This part bridges a cut of up to 40 mm between two anchored 15.88 ± 0.08 mm water pipes, one of which springs aside to let it on, sliding wholly onto that one and back, while a hand holds its middle against 5 N m. Each end takes a rubber sleeve (15.5 mm inside, 22 mm outside, 15 mm long, 45° bevels 1.75 mm wide) and a nut with a right-hand trapezoidal thread: 30.5 mm major, 27.5 to 27.9 mm minor, 3 mm pitch, 15° flanks, 1.2 mm groove floor. Hand-tight, measured from mid-length, the nut's mouth is at 24 mm, its full thread at 28 to 37 mm, the floor of its 30.7 mm relief at 39 to 42 mm, its inner shoulder at 45.5 mm and its 45° cone, 18.5 mm across, at 47.5 mm; the sleeve is then 1.2 mm shorter and 1.5 mm of travel remains. It carries drinking water at 10.3 bar and 23 °C or 3.1 bar and 82 °C, and 100,000 are needed a year.

Hot drinking water calls for CPVC 4120, a chlorinated PVC, and the volume for injection moulding. Two halves form the outside and two side cores the inside.

- **Bore:** 17.4 mm at the middle with no stop, so the part slides over the pipe. It widens by 0.6° toward both ends to free the cores.
- **Seats:** a 45° cone takes the sleeve's inner bevel. The pocket beyond is 22.3 mm at its floor, so it backs the rubber once the pipe has stretched it.
- **Length:** 88 mm, which puts each tip 1.5 mm short of the nut's shoulder.
- **Thread:** 30 mm over a 27 mm root. The ridge runs from 25.5 to 40.5 mm, so it covers the nut's full thread throughout the squeeze.
- **Wall:** 2.26 mm round the pocket, just behind the rounded tip. Water gives 1.03 × 12.4 / 2.26 = 5.7 MPa there. The squeezed rubber presses on it too: 5 N m on the nut, with friction of 0.2 in the thread and 0.5 on the rubber, pushes with about 470 N on 192 mm², or 2.4 MPa, and adds up to 2.4 × 12.4 / 2.26 = 13 MPa at first. For long loads CPVC 4120 is rated at 13.8 MPa at 23 °C and 3.4 MPa at 82 °C. The push fades as the rubber relaxes, but how far is open, so tightened joints must pass a long pressure test at 82 °C before the part is released.
- **Grip:** eight ribs, 24 mm long. The four slanting ones face the mould's pull, so they release.

CAD program (CadQuery, mm):

```python
"""Body."""

from math import radians, tan
import cadquery as cq

DRAFT = 0.6
CORNER_R = 0.4
THREAD_D = 30
ROOT_D = 27
PITCH = 3
THREAD_AT = 25.5  # start of the ridge, from the middle of the body
TURNS = 5
FLANK = 15
CREST_W = 1
RUN_OUT_R = 6  # the ridge sinks into the spigot at both ends
RUN_OUT_ANGLE = 60
GASKET_D = 22
GASKET_L = 15
BEVEL = 1.75  # 45 degrees at both ends
POCKET_D = 22.3  # in the body: it backs the gasket, which just fills it when stretched over the pipe
NIP = 0.6  # with the nut hand-tight each cone presses this far into the gasket, whose sizes here are the free ones
BODY_L = 88
BARREL_D = 23.3
BARREL_L = 47
BORE_D = 17.4  # no centre stop, so it slides along the CTS pipe
SHOULDER_DRAFT = 3
TIP_CHAMFER = 0.5
GRIPS = 8
GRIP_L = 24
GRIP_W = 3.2
GRIP_H = 1.7
GRIP_R = 1.5
GRIP_DRAFT = 3
NUT_L = 27
END_WALL = 3.5
NUT_AT = 24  # the nut's mouth, from the middle of the body
GASKET_AT = NUT_AT + NUT_L - END_WALL + NIP - GASKET_L / 2
TIP_R = ROOT_D / 2 - TIP_CHAMFER
ENDS = [0, 180]  # the two ends of the body, as turns about X


def slope(length, angle=DRAFT):
    return length * tan(radians(angle))


def thread_section(tip_d, tip_w):
    """The trapezoid in the XZ plane, with its foot a little under the root."""
    foot, tip = ROOT_D / 2 - 0.3, tip_d / 2
    half = tip_w / 2 + slope(tip - foot, FLANK)
    return (
        cq.Workplane("XZ")
        .polyline([(foot, -half), (tip, -tip_w / 2), (tip, tip_w / 2), (foot, half)])
        .close()
    )


def thread_turn(section):
    return section.sweep(cq.Wire.makeHelix(PITCH, PITCH, THREAD_D / 2), isFrenet=True)


def grip_rib():
    """A round-topped rib along Z that faces +X; its origin is the centre of the crown."""
    height = 3 * GRIP_H
    grow = 2 * slope(height - GRIP_R, GRIP_DRAFT)
    return (
        cq.Workplane("YZ", origin=(GRIP_R - height, 0, 0))
        .slot2D(GRIP_L + grow, GRIP_W + grow, 90)
        .extrude(height, taper=GRIP_DRAFT)
        .faces(">X")
        .edges()
        .fillet(GRIP_R)
    )


def body_outside():
    """The body without its bore; its seam lies in the YZ plane."""
    turn, rib = thread_turn(thread_section(THREAD_D, CREST_W)), grip_rib()
    axis_x = THREAD_D / 2 - RUN_OUT_R
    run_out = thread_section(THREAD_D, CREST_W).revolve(RUN_OUT_ANGLE, (axis_x, 0, 0), (axis_x, 1, 0))
    shoulder = BARREL_L / 2 + slope((ROOT_D - BARREL_D) / 2, SHOULDER_DRAFT)

    # barrel and spigots
    upper = [
        (BARREL_D / 2, BARREL_L / 2),
        (ROOT_D / 2, shoulder),
        (ROOT_D / 2, BODY_L / 2 - TIP_CHAMFER),
        (TIP_R, BODY_L / 2),
        (0, BODY_L / 2),
    ]
    lower = [(x, -z) for x, z in reversed(upper)]
    body = (
        cq.Workplane("XZ")
        .polyline(lower + upper)
        .close()
        .revolve(360, (0, 0, 0), (0, 1, 0))
        .edges(cq.selectors.RadiusNthSelector(0))
        .fillet(CORNER_R)
    )

    # grip ribs; the four slanting ones face along the mould's pull
    for angle in range(0, 360, 360 // GRIPS):
        facing = angle if angle % 90 == 0 else 180 * round(angle / 180)
        body = body.union(
            rib.rotate((0, 0, 0), (0, 0, 1), facing - angle)
            .translate((BARREL_D / 2 + GRIP_H - GRIP_R, 0, 0))
            .rotate((0, 0, 0), (0, 0, 1), angle)
        )

    # threads
    thread = [run_out.rotate((0, 0, 0), (1, 0, 0), 180).translate((0, 0, THREAD_AT))]
    thread += [turn.translate((0, 0, THREAD_AT + k * PITCH)) for k in range(TURNS)]
    thread.append(run_out.translate((0, 0, THREAD_AT + TURNS * PITCH)))
    for end in ENDS:
        for piece in thread:
            body = body.union(piece.rotate((0, 0, 0), (1, 0, 0), end))
    return body


def body_bore():
    """Bore, 45 degree seat, gasket pocket and rounded lip of one end."""
    seat = GASKET_AT - GASKET_L / 2 + NIP + BEVEL  # where the seat is as wide as the gasket
    throat = BORE_D / 2 + slope(seat)
    floor = (POCKET_D / 2, seat + (POCKET_D - GASKET_D) / 2)
    lip = (POCKET_D / 2 + slope(BODY_L / 2 - seat), BODY_L / 2)
    # by radius, the floor and lip edges come after the two of the bore
    corners = cq.selectors.RadiusNthSelector(2) + cq.selectors.RadiusNthSelector(3)
    return (
        cq.Workplane("XZ")
        .polyline([
            (0, 0),
            (BORE_D / 2, 0),
            (throat, seat + throat - GASKET_D / 2),
            floor,
            lip,
            (TIP_R, BODY_L / 2),
            (0, BODY_L / 2 + 1),
        ])
        .close()
        .revolve(360, (0, 0, 0), (0, 1, 0))
        .edges(corners)
        .fillet(CORNER_R)
    )


body, bore = body_outside(), body_bore()
for end in ENDS:
    body = body.cut(bore.rotate((0, 0, 0), (1, 0, 0), end))

result = body
```
